- Leads crop chemicals from a drone's tank to two pumps and houses the suction filter. The pumps are carried by others.
- Datum: where the pumps' common axis (x) crosses the tank outlet's axis (z, up).
- Tank outlet: a spigot 36 mm outside, ending at z = 27. Its O-ring, 33.5 × 2, sits at z = 33, and its flange starts at z = 46. It can take no weight.
- Pumps: one at each side, faces at x = ±42, 86 mm across, four M4 screws on a 76 mm circle at 45°. Each pump is open on this face: its impeller runs 0.7 mm away, and an O-ring, 62 × 2, seals round it.
- Filter: 32.4 mm across and 38 mm long, top at z = 20. It comes out downward with a plug, thread M36 × 2, 12 mm long.
- Flow 15 L/min to each pump; up to 1.5 bar at the pump faces.
- 4,000 a year.

Four connections meet in a small space, and every separate joint could leak chemicals. One moulding does it all: socket above, filter bowl below, and a flange at each side that is also the pump's front cover. PP-GF30 resists the liquid and stays flat enough for an impeller 0.7 mm away.

The socket only plugs over the spigot. It ends at z = 44, 2 mm short of the tank's flange, so no weight passes upward. Its bore is about 36.5 mm and squeezes the O-ring by some 0.5 mm; a flared mouth leads the ring in.

The suction ports narrow to 19 mm. At 15 L/min the liquid moves at 0.9 m/s, which costs little pressure ahead of the pumps.

The flanges are 4 mm thick. At 1.5 bar over the 66 mm O-ring the push is 0.15 × 3,420 = 513 N, or 128 N a screw.

A ledge at z = 20 stops the filter. Slides form ports, socket and bowl, and the M36 thread is cut afterwards, which saves an unscrewing core.

The model, in FreeCAD:

```python
"""Pump manifold. A strainer bowl that plugs onto the tank's outlet; its two flanges are the covers of the pumps."""

import FreeCAD as App
import Part
from FreeCAD import Vector
from math import cos, radians, sin, tan

X = Vector(1, 0, 0)
Z = Vector(0, 0, 1)
SIDES = (1, -1)
PITCH = {3: 0.5, 4: 0.7, 5: 0.8, 6: 1, 8: 1.25, 10: 1.5, 12: 1.75, 16: 1.5, 36: 2}


def slope(angle):
    return tan(radians(angle))


def polar(radius, angle):
    return (radius * cos(radians(angle)), radius * sin(radians(angle)))


def symmetric(half):
    """The points of a right half, followed by their images on the left."""
    return half + [(-x, y) for x, y in reversed(half)]


def outline(points):
    """A face bounded by a closed polygon."""
    return Part.Face(Part.makePolygon(points + points[:1]))


def turned(profile):
    """Revolves a profile of (radius, height) about the Z axis."""
    return outline([Vector(x, 0, z) for x, z in profile]).revolve(Vector(0, 0, 0), Z, 360)


def post(at, along, d, length, draft=0):
    """A round post that narrows toward its end by the draft."""
    if not draft:
        return Part.makeCylinder(d / 2, length, at, along)
    return Part.makeCone(d / 2, d / 2 - length * slope(draft), length, at, along)


SUMP_Z = 125
OUTLET_D = 36
INSERT_T = 3
PORT_Z = 76
PORT_D, PUMP_FACE, PUMP_FLANGE_D, PUMP_FLANGE_T = 19, 42, 86, 4
PUMP_SCREWS = [polar(38, 45 + 90 * k) for k in range(4)]
FILTER_TOP = 20
BOWL_MOUTH = -30
DRAIN_THREAD = 36
MANIFOLD_TOP = SUMP_Z - INSERT_T - 2 - PORT_Z
# diameter and depth
MANIFOLD_HOLES = [(DRAIN_THREAD - PITCH[DRAIN_THREAD], 18), (DRAIN_THREAD, 15)]


def manifold_socket(top):
    bore, floor = OUTLET_D / 2 + 0.25, FILTER_TOP + 3
    return [(0, FILTER_TOP), (11, FILTER_TOP), (11.1, floor), (bore - 0.1, floor), (bore + 0.12, MANIFOLD_TOP - 2), (bore + 1, MANIFOLD_TOP), (bore + 1, top), (0, top)]


def manifold_bowl(bottom):
    cored = MANIFOLD_HOLES[0][0] / 2 - 0.1
    return [(0, bottom), (cored, bottom), (cored, BOWL_MOUTH), (cored - 0.5, FILTER_TOP), (0, FILTER_TOP)]


r, back = OUTLET_D / 2 + 3, PUMP_FACE - PUMP_FLANGE_T
flange = [(0, back - 0.35)] + symmetric([(50, back + 0.3), (50, PUMP_FACE)])

tee = turned([(0, BOWL_MOUTH), (r, BOWL_MOUTH), (r, -16), (r - 1, -14), (r - 1, FILTER_TOP), (r, FILTER_TOP + 3), (r, MANIFOLD_TOP), (0, MANIFOLD_TOP)])
tee = tee.fuse(post(Vector(-back - 1, 0, 0), X, PORT_D + 7, 2 * back + 2))
for side in SIDES:
    disc = post(Vector(0, 0, 0), X * side, PUMP_FLANGE_D, PUMP_FACE)
    section = outline([Vector(side * x, y, -50) for y, x in flange])
    tee = tee.fuse(disc.common(section.extrude(Vector(0, 0, 100))))
    tee = tee.cut(post(Vector(side * PUMP_FACE, 0, 0), X * -side, PORT_D + 1, PUMP_FACE, 0.7))
    for y, z in PUMP_SCREWS:
        tee = tee.cut(post(Vector(side * PUMP_FACE, y, z), X * -side, 4.5, PUMP_FLANGE_T + 1))
tee = tee.cut(turned(manifold_socket(MANIFOLD_TOP + 1)))
tee = tee.cut(turned(manifold_bowl(BOWL_MOUTH - 1)))
for d, depth in MANIFOLD_HOLES:
    tee = tee.cut(post(Vector(0, 0, BOWL_MOUTH), Z, d, depth))

result = tee.removeSplitter()
Part.show(result)
```
